The turret of a painting robot has a large slanted opening through which its motors are fitted. A removable cover has to close it.

- The turret's seat is flat, a rounded oblong of 448 x 328 mm outside, with a land 20 mm wide round the opening. The land can be tapped.
- A flat gasket, 0.8 mm thick when squeezed, lies between.
- One motor stands out of the opening. Its highest edge is 87 mm above the seat, 8 mm from the centre along the length, and runs from 25 to 116 mm to one side.
- The inside is held above booth pressure, at up to 0.3 bar.
- Solvent vapour, paint mist, regular wiping; IP66.
- It comes off for motor service.
- 400 a year.

A deep, rounded shell with a flat rim suits sand casting in A356. It is cast rim upward, and only the rim is faced and drilled. The skin narrows steadily toward the crown, so it leaves the mould without added draft.

The wall is about 5 mm, measured square to the skin, so that metal feeds evenly from the rim to the crown. The crown stands 156 mm above the rim, and the sides clear the motor's edge.

An 8 mm flange covers the turret's land. Taking the seat as a full rectangle, 0.3 bar lifts the dome with 0.03 × 448 × 328 = 4.4 kN. Fourteen M5 screws share this at about 315 N each. They stand 8 mm inside the edge at even steps of about 90 mm, which spreads their pressure on the gasket. Their seats are cut 1.5 mm into the flange, so the heads bear on a machined face.

The model, in CadQuery:

```python
"""Shoulder dome. z = 0 is the face of its rim, which the gasket holds 0.8 above the turret's seat; the crown points to +z."""

import math
import cadquery as cq

DRAFT = 1.5
CLEAR = {3: 3.4, 4: 4.5, 5: 5.5, 6: 6.6, 8: 9, 10: 11, 12: 13.5, 16: 18}
COUNTERBORE = {3: 6, 4: 8, 5: 10, 6: 11, 8: 15, 10: 18, 16: 32}


def polar(radius, angle):
    return radius * math.cos(math.radians(angle)), radius * math.sin(math.radians(angle))


def running(lengths):
    """The distance run at each point, from 0."""
    run = [0]
    for length in lengths:
        run.append(run[-1] + length)
    return run


def rim_spots(rim, inset, count):
    """Screws at even steps round a dome's rim."""
    half, low, high, n = rim
    fine = []
    for k in range(721):
        c, s = polar(1, k / 2)
        y = ((high - inset) if s > 0 else (low + inset)) * abs(s) ** (2 / n)
        fine.append(((half - inset - abs(y) * math.tan(math.radians(DRAFT))) * math.copysign(abs(c) ** (2 / n), c), y))
    run = running(math.dist(a, b) for a, b in zip(fine, fine[1:]))
    return tuple(tuple(round(v, 1) for v in min(zip(run, fine), key=lambda r: abs(r[0] - run[-1] * (k + 0.5) / count))[1]) for k in range(count))


TURRET_RIM = (224, -164, 164, 3.2)  # half length, both widths, fullness
DOME_FLANGE = 8
DOME_WALL = 5
SHOULDER_DOME = ((4, -207, 208, -148, 148, 3.2), (32, -180, 196, -146, 146, 3.2), (70, -130, 166, -142, 142, 3.2), (108, -82, 134, -132, 132, 3.2), (136, -42, 104, -114, 114, 3.1), (151, -8, 76, -82, 82, 2.8), (156, 26, 42, -18, 18, 2.3))  # height, ends, widths, fullness


def section(row, draft=DRAFT):
    """A level superellipse on a chord along x. Both halves lean in from there by the draft."""
    z, u0, u1, low, high, n = row
    middle, half, edges = (u0 + u1) / 2, (u1 - u0) / 2, []
    for height in (high, low):
        lean = math.tan(math.radians(draft)) * abs(height)
        turns = [k * math.pi / 400 for k in range(401)]
        rise = [abs(math.sin(t)) ** (2 / n) if 0 < k < 400 else 0 for k, t in enumerate(turns)]
        fine = [complex((half - lean * r) * math.copysign(abs(math.cos(t)) ** (2 / n), math.cos(t)), height * r) for t, r in zip(turns, rise)]
        run = running(abs(q - p) for p, q in zip(fine, fine[1:]))
        points = [fine[0]]
        for k in range(1, 12):
            s = run[-1] * k / 12
            i = sum(r <= s for r in run) - 1
            points.append(fine[i] + (fine[i + 1] - fine[i]) * (s - run[i]) / (run[i + 1] - run[i]))
        points.append(fine[-1])
        ways = [cq.Vector(-lean, way * height, 0).normalized() * min(run[-1] / 12, abs(height)) for way in (1, -1)]
        edges.append(cq.Edge.makeSpline([cq.Vector(middle + p.real, p.imag, z) for p in points], tangents=ways, parameters=list(range(13)), scale=False))
    return cq.Wire.assembleEdges(edges)


def even(rows, count):
    """Rows at even steps, on curves that pass through the given ones and never overshoot them."""
    steps = [max(math.dist(a[:2], b[:2]), math.dist((a[0], a[2]), (b[0], b[2])), abs(a[4] - b[4])) for a, b in zip(rows, rows[1:])]
    rates = [[(v - u) / h for u, v in zip(a, b)] for a, b, h in zip(rows, rows[1:], steps)]
    slopes = [rates[0], *([2 * p * q / (p + q) if p * q > 0 else 0 for p, q in zip(a, b)] for a, b in zip(rates, rates[1:])), rates[-1]]
    out = []
    for i in range(count):
        s, k = i * sum(steps) / (count - 1), 0
        while k < len(steps) - 1 and s > steps[k]:
            s, k = s - steps[k], k + 1
        t, h = s / steps[k], steps[k]
        out.append([(1 + 2 * t) * (1 - t) ** 2 * a + t * (1 - t) ** 2 * h * p + t * t * (3 - 2 * t) * b + t * t * (t - 1) * h * q for a, b, p, q in zip(rows[k], rows[k + 1], slopes[k], slopes[k + 1])])
    return out


def lofted(rows, count=18):
    return cq.Workplane(obj=cq.Solid.makeLoft([section(row, draft=0) for row in even(rows, count)]))


def rim_section(rim, inset=0, z=0):
    half, low, high, n = rim
    return section((z, inset - half, half - inset, low + inset, high - inset, n))


def dome_skin(rim, rows):
    flange = cq.Solid.makeLoft([rim_section(rim), rim_section(rim, 1, DOME_FLANGE)])
    return cq.Workplane(obj=flange).union(lofted(rows))


def dome_room(rows):
    """The wall is even, square to the skin: a section stands further in where the skin lies flatter"""
    top, inside = rows[-1][0], []
    for k, (z, u0, u1, low, high, n) in enumerate(rows):
        drop = DOME_WALL * (z / top) ** 2
        if z < DOME_FLANGE:
            z, walls = -1, [DOME_WALL] * 4
        elif z < top:
            below, above = rows[k - 1], rows[k + 1]
            leans = [abs(b - a) / (above[0] - below[0]) for a, b in zip(below[1:5], above[1:5])]
            z, walls = z - drop, [DOME_WALL * math.hypot(1, lean) - drop * lean for lean in leans]
        else:
            z, walls = z - drop, [0] * 4
        inside.append((z, u0 + walls[0], u1 - walls[1], low + walls[2], high - walls[3], n))
    return lofted(inside)


skin = dome_skin(TURRET_RIM, SHOULDER_DOME)
room = dome_room(SHOULDER_DOME)
d = 5
grip = DOME_FLANGE - 1.5
counterbore = 30

cover = (
    skin.cut(room)
    .copyWorkplane(cq.Workplane("XY", origin=(0, 0, grip + counterbore)))
    .pushPoints(rim_spots(TURRET_RIM, 8, 14))
    .cboreHole(CLEAR[d], COUNTERBORE[d], counterbore, grip + counterbore)
)

result = cover
```
